The bowed column of a hanging X-ray stand is a casting, and each of its two flat sides needs a smooth face that can be wiped. Taken from the bow's centre, the flat side lies between radii of 1,539 and 1,710 mm, starts 150 mm below the centre's level and ends 1,384 mm above it; at 970 mm out from the centre it meets the side of a horizontal arm that stands 2 mm proud. The panel carries nothing, meets disinfectant daily and must not catch a sleeve or cloth, and the two sides together need 300 panels a year.

Nothing loads this panel, so thickness follows from the neighbour: 2 mm of 5052 sheet brings the column's side level with the arm's. It is laser-cut flat and powder coated. The side it covers is flat too, so it needs no bending.

The outline is a band between radii of 1,563 and 1,706 mm, which stays on the flat and off the casting's rounded edges. It stops 12 mm short of the arm, 20 mm above the column's foot and 18 mm below its top. Its corners have a radius of 4 mm so that no point lifts or catches. The rim stands 2 mm off the casting, where a sharp laser-cut edge would catch a cloth. Its edges are therefore rounded to 0.5 mm before coating, on both faces, since either may lie outside.

I leave out holes altogether and bond it on, with the adhesive run out to the rim to fill the groove under its rounded edge. Screw heads would collect dirt on the face that is meant to be wiped. Without holes or bends the panel has no hand, and one cut piece fits either side.

CAD program (CadQuery, mm):

```python
"""Column panel, upright with z up. The origin lies 50 mm above the bow's centre, and 60 mm from it on the side away from the column."""

import cadquery as cq

BOW_CENTRE = (-60, 0, -50)
BOW_R = (1527, 1722)
FOOT_Z = -200
ARM_X = -1030
ARM_Z = (1165, 1338)
PANEL_T = 2
COLUMN_PANEL_R = BOW_R[0] + 36, BOW_R[1] - 16
PANEL_EDGE_R = 0.5  # round the rim on both faces, so that it doesn't catch a cloth

x0, x1 = -2000, ARM_X - 12
z0, z1 = FOOT_Z + 20, ARM_Z[1] - 22

side = (
    cq.Workplane("XZ")
    .moveTo(x0, z0)
    .rect(x1 - x0, z1 - z0, centered=False)
    .extrude(PANEL_T, both=True)
)

sheet = (
    cq.Workplane("XZ", origin=BOW_CENTRE)
    .circle(COLUMN_PANEL_R[1])
    .circle(COLUMN_PANEL_R[0])
    .extrude(PANEL_T / 2, both=True)
    .intersect(side)
    .edges("|Y")
    .fillet(4)
)

panel = sheet.faces("|Y").edges().fillet(PANEL_EDGE_R)  # all but the short edges across the rim

result = panel
```
